Two fingers swing out of the slotted nose of an air gripper. A plate has to cover the middle of that nose and keep chips out.

Requirements, measured from the centre of the 58 x 30 mm nose face:

- Two M4 countersunk screws, 10 mm to either side across the thickness.
- Finger arms 12 mm wide pass through. Their inner faces stand 17.5 mm from the centre across the width, and come 0.7 mm further in when the gripper closes empty. From there they swing outward through 90 degrees.
- Four round 4 mm switches slide in from this end. Their centres lie 12 mm off in both directions, in grooves open to the broad faces.
- Along the middle of each broad face runs a channel 16 mm wide and 0.4 mm deep, which reaches the nose face.
- The jaws begin 4.5 mm ahead of the nose face.
- Nothing may stand outside the body's outline.
- 6,000 a year, in a workshop atmosphere.

A flat piece with open notches suits blanking, and 304 strip needs no coating against rust. At 3 mm the plate takes the countersinks and stays 1.5 mm behind the jaws.

The outline is 57 x 29 mm, half a millimetre inside the body's 58 x 30 mm all round, so a small misalignment leaves nothing outside that. At the two channels only 0.1 mm of margin is left, and that is too little: with an error of 0.1 mm in the body's threads and as much in the plate's holes, the plate can sit 0.2 mm off and stand 0.1 mm over the channel's floor, outside the body's outline, though still below the broad face. The inset must therefore grow to 0.7 mm, which makes the plate 56.6 x 28.6 mm and leaves 0.3 mm at the channels. The countersinks reach 14 mm from the centre and still end inside the new edge at 14.3 mm. Each finger notch is 13 mm wide, which gives the arm 0.5 mm a side. It starts 16 mm from the centre and is open outward for the swing. Even with the fingers over-closed, about 0.8 mm remains. Four U notches, 4.5 mm wide, let the switches through.

The 4.5 mm screw holes leave only 2.25 mm to the edge, less than the plate's thickness. Punching would bulge that edge, so they are drilled and countersunk to 8 mm. The rounded side of the blank faces outward.

The part in build123d (millimetres):

```python
"""End plate."""

from build123d import *

BODY_WIDTH = 58
BODY_THICK = 30
GROOVE_Y, GROOVE_Z = 12, 12  # keyhole grooves for round 4 mm cylinder switches
PLATE_THICK, PLATE_INSET, PLATE_CORNER_R, PLATE_EDGE_R = 3, 0.5, 1, 0.4
NOTCH_WIDTH, NOTCH_Y, NOTCH_R = 13, 16, 0.5
PLATE_GROOVE_WIDTH = 4.5
SCREW_Z = 10
SCREW_SINK_D = 8
SCREW_HOLE_D = 4.5
SIDES = (1, -1)


def plate_outline():
    with BuildSketch() as outline:
        Rectangle(BODY_WIDTH - 2 * PLATE_INSET, BODY_THICK - 2 * PLATE_INSET)
        fillet(outline.vertices(), PLATE_CORNER_R)
        with GridLocations(BODY_WIDTH, 0, 2, 1):
            Rectangle(BODY_WIDTH - 2 * NOTCH_Y, NOTCH_WIDTH, mode=Mode.SUBTRACT)
        with GridLocations(2 * GROOVE_Y, BODY_THICK, 2, 2):
            SlotCenterToCenter(BODY_THICK - 2 * GROOVE_Z, PLATE_GROOVE_WIDTH, rotation=90, mode=Mode.SUBTRACT)
        corners = [v for v in outline.vertices() if abs(abs(v.Y) - NOTCH_WIDTH / 2) < 1e-3
                   or abs(v.Y) > GROOVE_Z + 1 and abs(v.X) < NOTCH_Y]
        fillet(corners, NOTCH_R)
    return outline.sketch


with BuildPart() as plate:
    extrude(plate_outline(), PLATE_THICK)
    fillet(plate.edges().group_by(Axis.Z)[-1], PLATE_EDGE_R)  # the die roll faces outward
    with Locations(*[(0, s * SCREW_Z, PLATE_THICK) for s in SIDES]):
        CounterSinkHole(SCREW_HOLE_D / 2, SCREW_SINK_D / 2, PLATE_THICK, counter_sink_angle=90)

result = plate.part
```
